In a robotic arm's joint, a thin crossed roller bearing sits on a fixed titanium hub. Something must hold its inner ring against the hub's shoulder and never work loose.

Heights are along the joint's axis from the hub's face.

- Inner ring: 50 mm bore, 53.3 mm outside; its free face is at 14.
- Hub: an external M49×0.5 thread from 14.5 to 17.5, with two notches in its end, opposite each other. They are round, of 1 mm radius, cut 0.8 mm into the thread, and start at 16.5.
- A sensor ring is fitted afterwards at 17.5.
- The turning parts outside leave a bore of 57.7 mm.
- The bearing carries up to 49 N·m of tilt.
- It is tightened by hand from the open end, at whatever angle it comes tight, in dry cold as well as room heat.
- Six a year.

Only 3.5 mm of height is free, so there is no room for a lock nut or a tab washer. A single turned ring, 3.3 mm high, is tightened and then staked: a punch drives its rim into the hub's two notches. That works at any angle, but it needs a metal that flows without cracking, hence 304. Stainless steel galls in titanium, so the thread gets MoS2 paste before the ring goes on.

The tilt of 49 N·m puts about 2 × 49,000 / (π × 27.75) = 1,100 N on one half of the bearing. Five turns of fine thread carry that easily.

The outside is 55.5 mm. This covers the whole inner ring and leaves 1.1 mm to the turning bore.

A hexagon would not fit there. Eight blind holes, 1 mm wide and 1.1 mm deep, in the free face take a pin spanner instead. They lie on a 52.3 mm circle, in the middle of the rim.

CAD program (FreeCAD, mm):

```python
"""Large bearing nut."""

import math
import FreeCAD as App
import Part
from FreeCAD import Vector

FIT = 0.03  # comes off the lugs' radius
LEAD = 0.3  # lead-in chamfer
DRILL_POINT = 140
BEARING_Z, BEARING_W, NUT_W = 9, 5, 3.3
NUT_Z = BEARING_Z + BEARING_W
STAKES, STAKE_D, STAKE_REACH, STAKE_H = (90, 270), 2, 0.8, 0.8  # lugs that lock the nut, and the hub's notches for them
SPANNER_PINS = 8
SPANNER_PIN = (1, 1.1)
BEARING = (50, 61)  # bore, outside


def tan(a):
    return math.tan(math.radians(a))


def circle(n, d, z, first=0):
    return spots([first + 360 * k / n for k in range(n)], d, z)


def spots(angles, d, z):
    return [App.Placement(Vector(0, 0, 0), App.Rotation(Vector(0, 0, 1), a))
            * App.Placement(Vector(d / 2, 0, z), App.Rotation()) for a in angles]


def placed(shape, places):
    return [shape.transformed(p.toMatrix()) for p in places]


def revolved(points):
    """Turns a profile of (radius, z) points round the z axis, starting at +y."""
    corners = [Vector(0, r, z) for r, z in points]
    face = Part.Face(Part.makePolygon(corners + corners[:1]))
    return face.revolve(Vector(0, 0, 0), Vector(0, 0, 1), 360)


def ring(bore, outside, z0, z1, lead=LEAD):
    r0, r1 = bore / 2, outside / 2
    return [(r0 + lead, z0), (r1 - lead, z0), (r1, z0 + lead), (r1, z1 - lead),
            (r1 - lead, z1), (r0 + lead, z1), (r0, z1 - lead), (r0, z0 + lead)]


def nut_stakes():
    """The floors of the notches in the end of the hub's thread, z pointing out of them."""
    return spots(STAKES, BEARING[0] - 1 + STAKE_D - 2 * STAKE_REACH, NUT_Z + NUT_W - STAKE_H)


def stake_lugs(part, places, side):
    """Drives a lug into each notch; the punch leaves its dent outside (1) or inside (-1) of it."""
    lug = Part.makeCylinder(STAKE_D / 2 - FIT, STAKE_H)
    width = STAKE_D + STAKE_REACH
    dent = Part.makeBox(STAKE_REACH, width, STAKE_H,
                        Vector(side * STAKE_D / 4 - STAKE_REACH / 2, -width / 2, STAKE_H / 2))
    part = part.fuse(placed(lug, places)).removeSplitter()
    return part.cut(placed(dent, places))


def nut_profile():
    return ring(BEARING[0] - 1, BEARING[0] + 5.5, NUT_Z, NUT_Z + NUT_W)


def nut_holes():
    d, depth = SPANNER_PIN
    point = d / 2 / tan(DRILL_POINT / 2)
    cutter = revolved([(0, 0), (d / 2, 0), (d / 2, -depth), (0, -depth - point)])
    return placed(cutter, circle(SPANNER_PINS, BEARING[0] + 2.3, NUT_Z + NUT_W, 180 / SPANNER_PINS))


def make_bearing_nut(staked=True):
    """Clamps the bearing's inner ring against the hub's shoulder, and is then staked into the hub's two notches.
    Drawn as staked: it is made without the lugs and dents (staked=False), as lugs would keep it off the thread"""
    nut = revolved(nut_profile()).cut(nut_holes())
    if staked:
        nut = stake_lugs(nut, nut_stakes(), 1)
    return nut


result = make_bearing_nut()
Part.show(result)
```
